- One half of a pedal post. With a matching outer bar it grips a steel blade below and a sliding steel tongue above, both 6 mm thick.
- Datum: the post's lower front corner, seen from the side. The post is 45 mm deep and 216 high.
- Two M6 x 35 screws pass this bar and the blade into threads in the outer bar, 26 mm up, at 12 and 32 mm from the front.
- A clamp lever with an M8 stud passes 192 mm up, 26 mm from the front. Its hub turns on this bar's outer face.
- Load: 1,250 N toward the front, shared with the outer bar, up to 211 mm above the datum.
- Legs and hands pass close by.
- The machine has a left and a right post: 160 bars a year.

A plain flat bar, 20 x 45 mm, does the job. At the gap between blade and tongue, about 90 mm up, the two bars alone carry 1,250 N x 121 mm = 151 N m. Together they have 13,500 mm³ of section, so the stress is about 11 MPa. The 20 mm thickness serves the screws: their heads can sink 6.5 mm into either face, and 7 mm of metal are left between.

Left and right posts would need mirrored bars. Counterboring the two screw holes from both faces makes one bar fit either side, for two more cuts. The stud's hole is a plain 9 mm.

The upper rear corner is cut off by 12 x 14 mm, and the long edges carry 1.5 mm chamfers on both faces, since skin and clothing brush past. Those chamfers alone would leave a sharp edge across the thickness at each of the three square corners, 17 mm long, so these edges have the same 1.5 mm chamfer. The outer bar has the same corners, and its designer is asked for 1.5 mm there too.

6061-T6 bar is sawn to length, then milled and drilled, and anodised so that it stays clean without paint under the clamp.

The model, in FreeCAD:

```python
"""Inner post bar. The outer bars, which have a side, are tapped. The inner one is worked from both faces, and serves both posts."""

import FreeCAD as App
import Part
from FreeCAD import Vector

SIDES = (1, -1)
PX = Vector(1, 0, 0)
CLEAR = {3: 3.4, 4: 4.5, 5: 5.5, 6: 6.6, 8: 9}
POST_Y = (264, 309)
POST_Z = (626, 842)
POST_W = 20
POST_SCREWS = [(276, 652), (296, 652)]
CLAMP_AT = (290, 818)
POST_EDGE = 1.5
POST_SINK = 6.5


def holes(points, d, a, b):
    """Cylinders along x from a to b, at (y, z) points."""
    return [Part.makeCylinder(d / 2, abs(b - a), Vector(min(a, b), y, z), PX) for y, z in points]


def moved(points, origin):
    """Figure points measured from another origin."""
    return [(p[0] - origin[0], p[1] - origin[1]) for p in points]


origin = (POST_Y[0], POST_Z[0])
figure = [origin, (POST_Y[1], POST_Z[0]), (POST_Y[1], POST_Z[1] - 14), (POST_Y[1] - 12, POST_Z[1]), (POST_Y[0], POST_Z[1])]
corners = [Vector(-POST_W / 2, y, z) for y, z in moved(figure, origin)]
part = Part.Face(Part.makePolygon(corners + corners[:1])).extrude(PX * POST_W)

along_x = [e for e in part.Edges if e.BoundBox.XLength > POST_W / 2]
part = part.makeChamfer(POST_EDGE, [e for e in along_x if e.CenterOfMass.y * e.CenterOfMass.z < 1])  # the three square corners
part = part.makeChamfer(POST_EDGE, [e for e in part.Edges if abs(e.CenterOfMass.x) > 1])

tools = holes(moved(POST_SCREWS, origin), CLEAR[6], -POST_W, POST_W)
tools += holes(moved([CLAMP_AT], origin), CLEAR[8], -POST_W, POST_W)
for s in SIDES:
    tools += holes(moved(POST_SCREWS, origin), 11, s * POST_W / 2, s * (POST_W / 2 - POST_SINK))
for tool in tools:
    part = part.cut(tool)

result = part.removeSplitter()
Part.show(result)
```
